- Connects a hand lever to a push rod that lowers two castors by 30 mm. The lever must stay put at both ends without a latch.
- Datum: the lever's pivot, a 5 mm rivet that crosses the link's plane; y is up.
- Upper joint: a 5 mm rivet in the lever, 15 mm from the pivot. With the castors up it is at x −0.8, y 15.
- Lower joint: a 4 mm pin in the rod, then at x 0, y −21.5. The rod moves only along y.
- The lever turns 188 degrees clockwise. A 4 mm stop rivet on it, at x −16.5, y 14.7 with the castors up, should end that turn against the link.
- The lever's two plates and the rod's fork both leave 4.5 mm for it.
- Force: up to 120 N along the joints.
- No lubrication, outdoors, 1,000 a year.

To hold itself, the toggle has to pass dead centre at both ends. With the castors up, the line between the joints runs 0.5 mm beyond the pivot's centre, right through its rivet. A straight link can't get there, so this one is bowed round the rivet.

Both edges of the bow work as stops. The inner one comes to rest on the pivot rivet with the castors up. The outer one bows out to 18 mm, so that the lever's stop rivet meets it after 188 degrees.

That leaves a web about 15 mm wide. The 120 N acts some 11 mm off its middle and gives about 8 MPa of bending and 2 MPa of direct stress, which mild steel hardly notices.

It is 4 mm thick, with 0.5 mm of play between the plates. The eyes are reamed to 5.1 and 4.05 mm to turn on rivet and pin. A flat curved outline suits laser cutting, and zinc plating keeps it from rusting.

The part in CadQuery (millimetres):

```python
"""Toggle link."""

import math
import cadquery as cq


def polar(radius, angle, centre=(0, 0)):
    return centre[0] + radius * math.cos(math.radians(angle)), centre[1] + radius * math.sin(math.radians(angle))


THROW = 15
THROW_ANGLE = 93
LINK_TOP = polar(THROW, THROW_ANGLE)
LINK_FOOT = (0, -21.5)
LINK_T = 4
LINK_BORES = (5.1, 4.05)

top = [polar(5.5, angle, LINK_TOP) for angle in (85, 170, 255)]
foot = [polar(4.5, angle, LINK_FOOT) for angle in (110, 200, 290)]

link = (
    cq.Workplane("XY")
    .moveTo(*top[0])
    .threePointArc(top[1], top[2])
    .threePointArc((2.55, 0), foot[0])  # bears on the pivot when the castors are up
    .threePointArc(foot[1], foot[2])
    .threePointArc((18, -1), top[0])
    .close()
    .moveTo(*LINK_TOP)
    .circle(LINK_BORES[0] / 2)
    .moveTo(*LINK_FOOT)
    .circle(LINK_BORES[1] / 2)
    .extrude(LINK_T / 2, both=True)
)

result = link
```
